- Edges an open shelf beside a loader's engine and stiffens it. The left shelf carries a 75 kg silencer.
- Two upright steel walls stand square to each other. Take distances rearward from the bay wall and outward from the radiator housing's side.
- Shelf: 12.7 mm plate, running 1,376 mm back and 627 mm out, with its free corner rounded to a 127 mm radius.
- The housing's side is there to weld to between 1,240 and 1,585 mm back.
- Nothing may stand more than 740 mm out, or it meets the rock.
- Mechanics lean on it and step against it.
- Needed for the left and the right side, 120 a year in all.

The shelf hangs on two walls. Its outer and rear edges are free, so the rail follows those edges and ties them to both walls. The inner edge is free too, for the 1,240 mm between the bay wall and the housing, and gets no rail. One tube with one bend does it: 1,400 mm back from the bay wall, then 651 mm in to the radiator housing. Two straight tubes would need a mitred weld at the very corner that gets knocked.

I take 48.3 x 4 mm S355 tube, which is stiff for its weight and has no sharp edge for hands. The bend has a 150 mm radius, about three tube diameters, so the wall doesn't buckle. The outside stands 675 mm out, clear of the 740 mm limit.

The tube's centre lies at mid-thickness of the shelf plate. Its side then touches the plate's edge for welding, and the same bent piece turned over fits the other side of the machine.

The model, in CadQuery:

```python
"""Guard rail, as it lies on the right side. x points forward and y to the left:
the bay wall is at x = -3650, the radiator housing's side at y = -552.8,
and z = 0 is the middle of the shelf plate's thickness."""

import cadquery as cq

T13 = 12.7
T38 = 38.1
RAIL_IN = 502
RAIL_OUT = RAIL_IN + T38
BAY_END = -3650
GUARD_D = 48.3
GUARD_Y = 1204
GUARD_X = -5050
COWL_OUT = RAIL_OUT + T13
GUARD_WALL = 4
GUARD_BEND = 150

path = (
    cq.Workplane("XY")
    .moveTo(BAY_END, -GUARD_Y)
    .lineTo(GUARD_X + GUARD_BEND, -GUARD_Y)
    .tangentArcPoint((GUARD_X, -GUARD_Y + GUARD_BEND), relative=False)
    .lineTo(GUARD_X, -COWL_OUT)
)

result = (
    cq.Workplane("YZ", origin=(BAY_END, -GUARD_Y, 0))
    .circle(GUARD_D / 2)
    .circle(GUARD_D / 2 - GUARD_WALL)
    .sweep(path)
)
```
